- Closes the lower end of a torch holder on a welding robot and passes the force of its one central screw into the holder's ring.
- Ring above: bore Ø40, outside Ø68, with its lower face as datum. An arm leaves it to one side; the block under that arm begins 39.7 mm from the axis at 4 mm below the datum.
- Inside the bore, a fixed stub ends 10.5 mm above the datum. It must not be touched, or the ring would be loose.
- M10 socket screw from below, head Ø16, about 20 kN. It reaches its full thread with its head 4 mm below the datum.
- Spatter and heat from the arc below; it is seen from the operator's side.
- Quantity: 4,000 a year.

The screw pushes near the axis and the ring takes the force outside Ø40, so the cap has to bridge between them. A plain 4 mm disc would dish under 20 kN. I add a boss 10 mm high, which makes the middle 14 mm thick.

The boss also centres the cap: Ø39.6 in the Ø40 bore drops in easily, and its top stays 0.5 mm short of the stub. At its edge the force passes through the 4 mm flange as shear: 20,000 / (π × 39.6 × 4) = 40 MPa, which 6061-T6 carries well.

The screw's head can't bear on the aluminium itself. It would bear only out to Ø14.63, and the chamfer opens the bore to Ø12: 20,000 / 55 = 364 MPa, above the 276 MPa at which 6061-T6 yields, so the head would sink in and the screw slacken. So I give the lower face a counterbore Ø21 × 2 mm, left free of paint, for a hardened washer Ø20 × 2 mm. Even if the washer bears only out to Ø17, that gives 20,000 / 114 = 176 MPa, and the head stays 4 mm below the datum. Of the middle's 14 mm, the counterbore leaves 12 mm above the washer.

The flange is Ø76: 4 mm beyond the ring's round, so it covers the lower edge there, and 1.7 mm short of the block. It is a simple turned part with an Ø11 bore and 0.5 mm chamfers, painted black but for the counterbore.

The model, in build123d:

```python
"""Holder end cap, boss up. z = 0 is its lower face; the ring's lower face, the datum, is at z = 4."""

from collections import defaultdict
from build123d import *

LEAD_IN = 0.5
PITCH = {3: 0.5, 4: 0.7, 5: 0.8, 6: 1, 8: 1.25, 10: 1.5}
CLEARANCE = {3: 3.4, 4: 4.5, 5: 5.5, 6: 6.6, 8: 8.5, 10: 11}
FLARE_R = 38
END_CAP = 4
STUB_R = 20
END_BOSS = 10
WASHER_SEAT_R, WASHER_SEAT = 10.5, 2  # counterbore for a hardened washer 20 x 2 under the screw's head; masked from paint
DOWN = (Align.CENTER, Align.CENTER, Align.MAX)


def section(profile):
    """Half section about Z through (r, z); a third number chamfers that corner, a fourth rounds it."""
    corners = []
    for k, p in enumerate(profile):
        if len(p) == 3:
            here = Vector(p[:2])
            corners += [here + (Vector(q[:2]) - here).normalized() * p[2] for q in (profile[k - 1], profile[(k + 1) % len(profile)])]
        else:
            corners.append(Vector(p[:2]))
    with BuildSketch(Plane.XZ) as sketch:
        with BuildLine():
            Polyline(corners, close=True)
        make_face()
        for r, z, _, radius in (p for p in profile if len(p) == 4):
            fillet(sketch.vertices().sort_by_distance((r, z, 0))[0], radius)
    return sketch.sketch


def seats(holes, proud=0):
    """Places for the screws of these holes, their heads so far outside the mouth."""
    return [Plane(h.at - h.along * proud, z_dir=-h.along).location for h in holes]


def drill(holes):
    """Cuts the holes in the part that is being built."""
    alike = defaultdict(list)
    for h in holes:
        alike[h[2:]].append(h)
    for (d, depth, kind, sink, fine), group in alike.items():
        with Locations(seats(group)):
            Cylinder(d / 2, depth, align=DOWN, mode=Mode.SUBTRACT)
            if kind == "tap":
                pitch = fine or PITCH[d]
                Cylinder((d - pitch) / 2, depth + 2 * pitch, align=DOWN, mode=Mode.SUBTRACT)
            if kind == "ream":
                Cylinder(d / 2 - 0.1, depth + 0.6, align=DOWN, mode=Mode.SUBTRACT)
            if sink:
                Cone(d / 4, sink / 2, sink / 2 - d / 4, align=DOWN, mode=Mode.SUBTRACT)


def end_cap_profile():
    bore, boss, top = CLEARANCE[10] / 2, STUB_R - 0.2, END_CAP + END_BOSS
    return [(bore, WASHER_SEAT, LEAD_IN), (WASHER_SEAT_R, WASHER_SEAT), (WASHER_SEAT_R, 0, LEAD_IN),
            (FLARE_R, 0, LEAD_IN), (FLARE_R, END_CAP, LEAD_IN), (boss, END_CAP), (boss, top, LEAD_IN), (bore, top, LEAD_IN)]


profile = end_cap_profile()
holes = ()

with BuildPart() as piece:
    revolve(section(profile), Axis.Z)
    drill(holes)

result = piece.part
```
